A robotic mower may run only while its safety key is in place. Design the key's body. The datum is the top of a steel keeper at the bottom of a round, upright socket in the camera housing.

- The socket is 9.2 mm across at the keeper and widens slightly upward.
- The housing's roof passes 11.8 mm above the keeper and rises 10.5° toward the tail. Round the socket it has a recess 1.2 mm deep, 30.5 mm wide at 12.3 mm ahead of the axis and 37.7 mm wide at 13.3 mm behind it.
- A magnet, 6 mm across and 3 mm high, must rest on the keeper. It holds the key, and a switch under the socket senses it.
- The housing ends 27 mm behind the axis. Beyond it lies a hollow, at least 40 mm wide, with its floor 11 mm above the datum, as far as 53 mm behind. Two rain electrodes, 4.2 mm across, stand 2.8 mm above that floor, 37 mm behind the axis and 4.6 mm to either side of it.
- An adult in gloves can pull the key out; it can't be fitted turned round.
- Outdoors all season. 60,000 a year.

Three features in one ASA moulding are to answer this: a plate, a prong and a fin.

The plate fills the tapering recess, so it fits only one way round. It follows the roof's slope and stands 2.6 mm above it, with a bevelled edge.

The prong reaches down the socket to the keeper. At 8.8 mm across it has 0.2 mm of play on each side, so it drops in freely, and in a straight pull the magnet alone does the holding. The magnet sits in a pocket in the prong's end, flush with it. The pocket is cored on up into the prong, which keeps that wall thin. The plate's underside stays 0.3 mm above the recess's floor: if it met the floor just as the magnet meets the keeper, a small error in either part could hold the magnet off.

The fin stands upright across the plate, over the prong, to be pinched and pulled straight up. It is 25 mm wide and 20 mm high, 3 mm thick at the plate and 2.5 mm at the top, where its edges are bevelled. Its grip in gloves is to be tested.

A low loop, run back over the hollow for a fingertip to hook, doesn't bring the key out. The pull is then 43 mm behind the axis, and the socket guides the prong over only about 10 mm, so the prong cocks and jams at any friction above 10 / (2 × 43) = 0.12; ASA against the housing has about 0.3. The loop's two sides, 2.7 mm wide and 2.4 mm high, then yield at about 8 N: 2 × 2.7 × 2.4² / 6 = 5.2 mm³, at 45 MPa and with a lever of 29 mm. A pinch within 5 mm of the fin's middle lifts the limit on friction to 10 / (2 × 5) = 1.

The mould parts along the roof's slope, and all faces have draft from there.

The model, in CadQuery:

```python
"""Key clip. The safety key: its magnet holds it on the keeper in the socket, and without that magnet the motors stay braked.

Drawn where it sits in the mower: the datum, the keeper's top on the socket's axis, is at (0, -276, 236). Y runs toward the tail, Z up.
"""

import math
import cadquery as cq

DRAFT = 1.0
DEEP_DRAFT = 0.6
MAGNET = (6, 3)
HEAD_FRONT = -323.5
HEAD_TOP = 239
HEAD_SLOPE = 10.5
KEY = [(15, -288, 2), (18.5, -263, 2)]
KEY_FIN, KEY_FIN_TOP = [(12.5, -277.5, 1), (12.5, -274.5, 1)], 270.4  # over the prong, so that a pull doesn't cock it
KEY_PRONG_Y, KEY_PRONG_Z = -276, 236


def slope(degrees):
    return math.tan(math.radians(degrees))


def whole(half):
    """The corners of a symmetric outline from those of its left half."""
    return [*half, *((-x, y, r) for x, y, r in reversed(half) if x)]


def tapered(workplane, corners, height, draft=DRAFT, grow=0):
    """A prism on the workplane that narrows by its draft, its outline rounded by the corners' common radius and drawn out by grow."""
    radius = corners[0][2]
    return (
        workplane.polyline([(x, y) for x, y, _ in corners])
        .close()
        .offset2D(-radius)
        .offset2D(radius + grow)
        .extrude(height, taper=draft)
    )


def turned(profile, x=0, y=0):
    """A solid of revolution about an upright axis, from its (radius, z) profile."""
    return cq.Workplane("XZ", origin=(x, y, 0)).polyline(profile).close().revolve(360, (0, 0), (0, 1))


def boss(d, face, root, x=0, y=0):
    """A boss that is d across at its face and widens toward its root."""
    return turned([(0, face), (d / 2, face), (d / 2 + abs(root - face) * slope(DEEP_DRAFT), root), (0, root)], x, y)


def magnet_pocket(face, floor, x=0, y=0, size=MAGNET):
    """The seat of a disc magnet at the end of a cored leg."""
    way, r, deep = math.copysign(1, floor - face), size[0] / 2, size[1]
    return turned(
        [
            (0, face - way),
            (r + 0.06, face - way),
            (r + 0.02, face + deep * way),
            (r - 0.5, face + deep * way),
            (r - 0.5 - abs(floor - face) * slope(DRAFT), floor),
            (0, floor),
        ],
        x,
        y,
    )


def head_top(y):
    return HEAD_TOP + (y - HEAD_FRONT) * slope(HEAD_SLOPE)


root = head_top(KEY_PRONG_Y) + 1  # of fin and prong, inside the plate

# 0.3 above the recess's floor, so that the magnet seats first
layer = (
    cq.Workplane("YZ")
    .polyline([(y, head_top(y) + h) for y, h in ((-310, -0.9), (-240, -0.9), (-240, 2.6), (-310, 2.6))])
    .close()
    .extrude(30, both=True)
)
plate = tapered(cq.Workplane("XY", origin=(0, 0, 243)), whole(KEY), 262 - 243, 3).intersect(layer)

# bevel
head_plane = cq.Plane(origin=(0, HEAD_FRONT, HEAD_TOP), xDir=(1, 0, 0), normal=(0, -slope(HEAD_SLOPE), 1))
bevel = tapered(
    cq.Workplane(head_plane).workplane(offset=-2),
    whole([(x, (y - HEAD_FRONT) / math.cos(math.radians(HEAD_SLOPE)), r) for x, y, r in KEY]),
    5,
    35,
    1.9,
)

fin = (
    tapered(cq.Workplane("XY", origin=(0, 0, root)), whole(KEY_FIN), KEY_FIN_TOP - root, DEEP_DRAFT)
    .faces(">Z")
    .edges()
    .chamfer(0.5)
)

result = (
    plate.intersect(bevel)
    .union(fin)
    .union(boss(8.8, KEY_PRONG_Z, root, 0, KEY_PRONG_Y))
    .cut(magnet_pocket(KEY_PRONG_Z, head_top(KEY_PRONG_Y) - 1, 0, KEY_PRONG_Y))
)
```
